- Closes and rounds off the left wing end of a survey drone.
- Glued to the flat end of the wing. Datum: the leading edge of that face.
- The face has a chord of 134 mm and is 9% thick; its tail lies 4 mm above its nose. The wing's leading edge arrives there strongly swept back.
- An opening in the face sets the cap in place: 40.2 mm long and 6.4 mm high, starting 25.9 mm back, its middle 4.3 mm up. Behind its 0.9 mm rim the wing is hollow.
- Loads: about 1 N of lift, and knocks in handling and landing.
- Room: at most 35 mm beyond the face.
- Outdoors, -20 to 40 °C.
- Yearly need: 60.

A cap at the far end of the wing carries about 1 N but takes the knocks, so it needs a tougher wall than lift alone would ask.

It runs 28 mm outward, while its chord shrinks from 134 to 36 mm and its leading edge curves back. The first 17 mm are hollow, with walls of 1.1 mm; the thin outer rim, which hits things first, is solid. The hollow is set back by another 1.2 mm at the nose, because the steep sweep would otherwise thin the wall there.

A tongue, 40 x 6.2 mm and 4 mm long, fits the wing's opening with 0.1 mm all round, and lines up the two surfaces while the glue sets. A slot 4.4 mm high through tongue and rib lets the powder out, and is hidden once the cap is on.

PA12 powder suits the closed, curved shape. The cap stands on end, so each layer is a wing section.

CAD program (FreeCAD, mm):

```python
"""Tip cap left.

It is drawn in the drone's axes: x forward, y outward to the left, z up.
The brief's datum, the leading edge of the flat face, lies at (-79, 620, 14).
"""

import FreeCAD as App
import Part
from FreeCAD import Vector

SKIN = 0.8
EDGE = 0.9                       # thickness of the trailing edges
WING_CAP = [(620, -79, -213, 14, 18, 0.09, 0.024), (629, -95, -212.5, 15.5, 21, 0.082, 0.02),
            (637, -113, -208, 17.5, 23.5, 0.072, 0.016), (643, -131, -201, 20, 25, 0.06, 0.01),
            (648, -153, -189, 23, 26, 0.055, 0.005)]


def foil_point(station, u, side, wall=0):
    """A point of a NACA four-digit section, u squared along its chord, above (1) or below (-1), `wall` under the skin."""
    y, nose, tail, nose_z, tail_z, thick, camber = station

    def outer(v):
        s, chord = v * v, nose - tail
        half = 5 * thick * chord * (0.2969 * v - 0.126 * s - 0.3516 * s ** 2 + 0.2843 * s ** 3 - 0.1036 * s ** 4) + EDGE / 2 * s
        return Vector(nose - s * chord, y, nose_z + (tail_z - nose_z) * s + camber * chord * 4 * s * (1 - s) * (1.2 - 0.4 * s) + side * half)

    along = (outer(u + 0.001) - outer(u - 0.001)).normalize()
    return outer(u) + Vector(-along.z, 0, along.x) * (wall * side)


def foil_points(station, side, wall=0, count=9):
    """Points from nose to tail; a room starts where its two sides part, and ends where it is 0.8 high."""
    high = lambda u: foil_point(station, u, 1, wall).z - foil_point(station, u, -1, wall).z
    first, last = 0, 1
    while wall and high(first + 0.002) < 0:
        first += 0.002
    while wall and high(last) < 0.8:
        last -= 0.002
    nose = (foil_point(station, first, 1, wall) + foil_point(station, first, -1, wall)) * 0.5
    return [nose, *(foil_point(station, first + (last - first) * k / (count - 1), side, wall) for k in range(1, count))]


def spline(points):
    curve = Part.BSplineCurve()
    curve.interpolate(Points=points, Parameters=[float(k) for k in range(len(points))])
    return curve.toShape()


def two_curves(upper, lower):
    return Part.Wire([spline(upper), spline(lower), Part.makeLine(upper[-1], lower[-1])])


def foil(station, wall=0):
    return two_curves(foil_points(station, 1, wall), foil_points(station, -1, wall))


def foil_loft(stations, wall=0):
    return Part.makeLoft([foil(s, wall) for s in stations], True, False, False, 8)


FAR = 700                        # beyond every piece


def block(x=(-FAR, FAR), y=(-FAR, FAR), z=(-FAR, FAR)):
    return Part.makeBox(*(max(r) - min(r) for r in (x, y, z)), Vector(min(x), min(y), min(z)))


def about(middle, width):
    return middle - width / 2, middle + width / 2


RIB = 0.9
POWDER_HOLE = 4.4                # lets the powder out of a hollow
TIP_KEY = ((-105, -145), 4, 18.3, 6.2)          # x from and to, length, z, height
CAP_SETBACK = 1.2                # of the tip cap's hollow, which keeps the wall behind its swept edge


def tip_key():
    """The tongue that sets the cap on the tip panel."""
    y, ((x0, x1), long, z, high) = WING_CAP[0][0], TIP_KEY
    return block((x0, x1), (y - long, y + 0.5), about(z, high))


def make_tip_cap_left():
    y, ((x0, x1), long, z, _) = WING_CAP[0][0], TIP_KEY
    inside = [(at, nose - CAP_SETBACK, *rest) for at, nose, *rest in WING_CAP[:3]]
    room = foil_loft(inside, SKIN + 0.3).cut(block(y=(y - 1, y + RIB)))
    piece = foil_loft(WING_CAP).cut(room)
    piece = piece.fuse(tip_key()).removeSplitter()
    piece = piece.cut(block((x0 - 3, x1 + 3), (y - long - 1, y + RIB + 1), about(z, POWDER_HOLE)))
    return piece.removeSplitter()


result = make_tip_cap_left()
Part.show(result)
```
